Behind a cabinet door 0.9 to 3.2 mm thick, this cover closes a latch's 125 x 25 mm cutout against water that has come in from outside, to IP66; depths are from the door's inner face, distances from the shaft axis, 25 mm below the cutout's top. A 21.5 mm spigot of the latch comes through on that axis with a 1.5 mm O-ring round it, lying 2.3 mm deeper on the thinnest door than on the thickest, and three 4.2 x 22 mm screws with heads 11 mm wide and 2.6 mm high pull the cover on with some 700 N each, 20.5 mm above, 20.5 and 95 mm below; they have a 3 mm waist 12 mm long and a 7 mm retaining washer, and must stay in the cover when undone. On the thinnest door the latch's frame, 24.6 mm wide, reaches 1.8 mm deep through the cutout, its lock's screw, 63.5 mm below the axis, 2.5 mm, and the 23.2 mm shoulder behind the O-ring 3.8 mm. A cam sweeps upward and sideways 16.7 mm deep, out to 45 mm; further down the cover may be 28 mm deep, within 175 x 45 mm of door, and 50,000 are made a year.

I mould the cover in PA6-GF30: it doesn't rust, and the seal groove, gland and screw seats come out of one tool without slides. Most walls are about 2.6 mm.

The rim, 37 x 150.5 mm, holds a gasket in a 2.8 mm groove. A hard lip inside it meets the door and ends the squeeze. The screws sit on hollow towers whose ribs carry their pull out to that lip. Seated, the heads end 14.5 mm deep, 2.2 mm under the cam.

Each tower has room for the thread to back into, and its 5.2 mm hole won't pass the 7 mm washer. A gland under each head takes an O-ring.

The spigot's ring slides in a 23.8 mm collar, long enough for the 2.3 mm that doors differ. The sill is level with the cutout's lower edge, so water runs back out. Below the shaft there is a closed pocket, 22.3 mm deep when seated.

The part in build123d (millimetres):

```python
"""Cup, drawn with its gasket unsqueezed.

The shaft's axis is x = y = 0, +y is up, and depth runs toward -z from the door's inner face at z = 0.
Seated, the whole cup lies 0.7 mm nearer the door than drawn.
"""

import math
from build123d import *

WALL, DRAFT = 2, 1.5
WINDOW_L = 50
CUTOUT_L = 125
SPIGOT_D = 21.5
SCREW_YS = (20.5, -20.5, -95)
CORD = 1.5
CUP_W, CUP_L, CUP_TOP, CUP_R = 37, 150.5, 37.8, 6.5
RIM_Z, CUP_BACK, POCKET_Z = -1.7, -5.6, -23
CUP_WALL = 2.6
CUP_FLOOR = CUP_BACK + CUP_WALL
CORNER_R, SEAT_R = CUP_WALL / 2, 0.4  # inside corners between walls, and in the seats of seals
LIP_Z = -0.7  # the inner lip meets the door when the gasket is squeezed by 20%, and stops the screws
GROOVE_IN, GROOVE_W, GROOVE_Z, INNER_LIP = 1, 2.8, -3.6, 1.2
POCKET_W, POCKET_TOP, POCKET_KNEE, POCKET_END, POCKET_SLOPE = 31.2, -49.2, -76.5, -88.5, 2.6
ARCH_R, ARCH_Y = 7, -53.7
SILL_Y = WINDOW_L / 2 - CUTOUT_L - 0.3  # level with the cutout's lower edge, so that water runs back out
GLAND_D = SPIGOT_D + 2.3
GLAND_Z = -6.6
COLLAR_Z = GLAND_Z - WALL
RIB_T, RIB_H, RIB_Y = 2.6, 7, 6  # each screw sits on a hollow tower, whose ribs carry its pull out to the lips
PAD_Z, MOUNT_HOLE_D = CUP_BACK - RIB_H, 5.2
TOWER_FLOOR = PAD_Z + CUP_WALL
MOUNT_RING_D, MOUNT_GLAND_H = 5, 0.8 * CORD  # an O-ring under each head, which seats on the pad round it


def block(width, y0, y1, radius, z0, z1, draft=DRAFT, mode=Mode.ADD):
    """A round-cornered block of that size at z0, which narrows toward z1."""
    with BuildSketch(Plane((0, (y0 + y1) / 2, z0), x_dir=(1, 0, 0), z_dir=(0, 0, z1 - z0))) as outline:
        RectangleRounded(width, abs(y1 - y0), radius)
    return extrude(outline.sketch, abs(z1 - z0), taper=draft, mode=mode)


def post(d, z0, z1, y=0, draft=DRAFT, mode=Mode.ADD):
    """A round post of diameter d at z0, which narrows toward z1."""
    height, on_foot = abs(z1 - z0), (Align.CENTER, Align.CENTER, Align.MIN)
    with Locations(Plane((0, y, z0), x_dir=(1, 0, 0), z_dir=(0, 0, z1 - z0))):
        if draft:
            Cone(d / 2, d / 2 - height * math.tan(math.radians(draft)), height, align=on_foot, mode=mode)
        else:
            Cylinder(d / 2, height, align=on_foot, mode=mode)


def cup_outline(inset, z0, z1, draft, mode=Mode.ADD):
    return block(CUP_W - 2 * inset, CUP_TOP - inset, CUP_TOP - CUP_L + inset, CUP_R - inset, z0, z1, draft, mode)


def pocket(inset, z0):
    """The cup's deep pocket: square shoulders with an arch between them, and a sloping V below."""
    z1 = POCKET_Z + inset
    with BuildPart() as body:
        for z in (z0, z1):
            share = (z - POCKET_Z) / (CUP_BACK - POCKET_Z)
            grow, drop = 0.25 * share - inset, POCKET_SLOPE * share
            half, knee = POCKET_W / 2 + grow, POCKET_KNEE - drop + 0.45 * inset
            with BuildSketch(Plane.XY.offset(z)) as shape:
                Polygon((half, POCKET_TOP + grow), (-half, POCKET_TOP + grow), (-half, knee), (0, POCKET_END - drop + 1.3 * inset), (half, knee), align=None)
                fillet(shape.vertices().sort_by(Axis.Y)[0], 8 - inset)
                fillet(shape.vertices().filter_by(lambda v: abs(v.X) > half - 0.1), 1 if inset else 3)
                with Locations((0, ARCH_Y)):
                    Circle(ARCH_R + grow)
                fillet(shape.vertices().filter_by(lambda v: abs(v.X) < ARCH_R + 1 and v.Y > ARCH_Y), 2 + inset)
        loft(ruled=True)
        fillet(body.edges().group_by(Axis.Z)[0], CORNER_R / 2 if inset else 1.5)
    return body.part


def round_floor(piece, z, radius):
    """Rounds the corners of a floor at that height."""
    fillet(piece.edges().filter_by(lambda e: abs(e.center().Z - z) < 0.01), radius)


def cup_ribs():
    """A tower for each screw between two cross ribs, and a spine; the lowest tower leans on the pocket instead of an upper rib."""
    with BuildPart() as ribs:
        for y in SCREW_YS:
            block(2 * RIB_Y + RIB_T, y - RIB_Y, max(y + RIB_Y, POCKET_KNEE), 0.5, CUP_BACK, PAD_Z, 1)
        for y in [y - RIB_Y for y in SCREW_YS] + [y + RIB_Y for y in SCREW_YS[:2]]:
            block(CUP_W, y - RIB_T / 2, y + RIB_T / 2, 0.5, CUP_BACK, PAD_Z, 1)
        block(RIB_T, SCREW_YS[1] - RIB_Y, ARCH_Y, 0.5, CUP_BACK, PAD_Z, 1)
        with BuildSketch(Plane.XZ.shift_origin((0, 0, CUP_BACK))):
            Trapezoid(CUP_W - 4, RIB_H, 45, rotation=180, align=(Align.CENTER, Align.MIN))
        extrude(amount=CUP_L, both=True, mode=Mode.INTERSECT)
        fillet(ribs.edges().filter_by(lambda e: e.is_interior), 1.5)
    return ribs.part


lip, foot = GROOVE_IN + GROOVE_W, CUP_TOP - CUP_L
room = RIB_Y - RIB_T / 2
with BuildPart() as cup:
    cup_outline(0, RIM_Z, CUP_BACK, DRAFT)
    fillet(cup.edges().group_by(Axis.Z)[0], 1.2)
    add(pocket(0, CUP_BACK))
    post(GLAND_D + 2 * WALL, CUP_BACK, COLLAR_Z, draft=3)
    add(cup_ribs())
    back = cup.faces().filter_by(lambda f: abs(f.center().Z - CUP_BACK) < 0.01).sort_by(SortBy.AREA)[-1]
    fillet([*cup.edges(Select.NEW), *(edge for root in back.inner_wires() for edge in root.edges())], CORNER_R)
    cup_outline(GROOVE_IN, RIM_Z, GROOVE_Z, 2, Mode.SUBTRACT)
    cup_outline(lip, GROOVE_Z, LIP_Z, 1)
    round_floor(cup, GROOVE_Z, SEAT_R)
    block(CUP_W - 2 * (lip + INNER_LIP), SILL_Y, CUP_TOP - lip - INNER_LIP, 1.5, CUP_FLOOR, LIP_Z, -2, Mode.SUBTRACT)
    post(GLAND_D + 2 * WALL - 0.4, CUP_FLOOR, RIM_Z)
    round_floor(cup, CUP_FLOOR, CORNER_R)
    block(CUP_W - 2 * (lip + WALL), foot + lip + WALL, SCREW_YS[2] - RIB_Y - RIB_T / 2 - CORNER_R - 0.3, 1.4, CUP_BACK, LIP_Z - CUP_WALL, 2, Mode.SUBTRACT)  # cores the sill
    round_floor(cup, LIP_Z - CUP_WALL, CORNER_R)
    for y in SCREW_YS:  # the lowest tower opens into the pocket
        block(2 * room, y - room, max(y + room, POCKET_KNEE), 1.5, LIP_Z, TOWER_FLOOR, 1, Mode.SUBTRACT)
        post(MOUNT_RING_D + 2 * CORD, PAD_Z, PAD_Z + MOUNT_GLAND_H, y, 1, Mode.SUBTRACT)
    round_floor(cup, TOWER_FLOOR, CORNER_R)
    round_floor(cup, PAD_Z + MOUNT_GLAND_H, SEAT_R)
    for y in SCREW_YS:
        post(MOUNT_HOLE_D, TOWER_FLOOR, PAD_Z, y, 1, Mode.SUBTRACT)
    add(pocket(CUP_WALL, LIP_Z), mode=Mode.SUBTRACT)
    post(GLAND_D, RIM_Z, GLAND_Z, draft=0.5, mode=Mode.SUBTRACT)
    round_floor(cup, GLAND_Z, SEAT_R)
    post(GLAND_D + 0.8, RIM_Z, RIM_Z - 1, draft=30, mode=Mode.SUBTRACT)  # lead-in for the O-ring
    post(SPIGOT_D + 0.3, GLAND_Z, COLLAR_Z, draft=1, mode=Mode.SUBTRACT)

result = cup.part
```
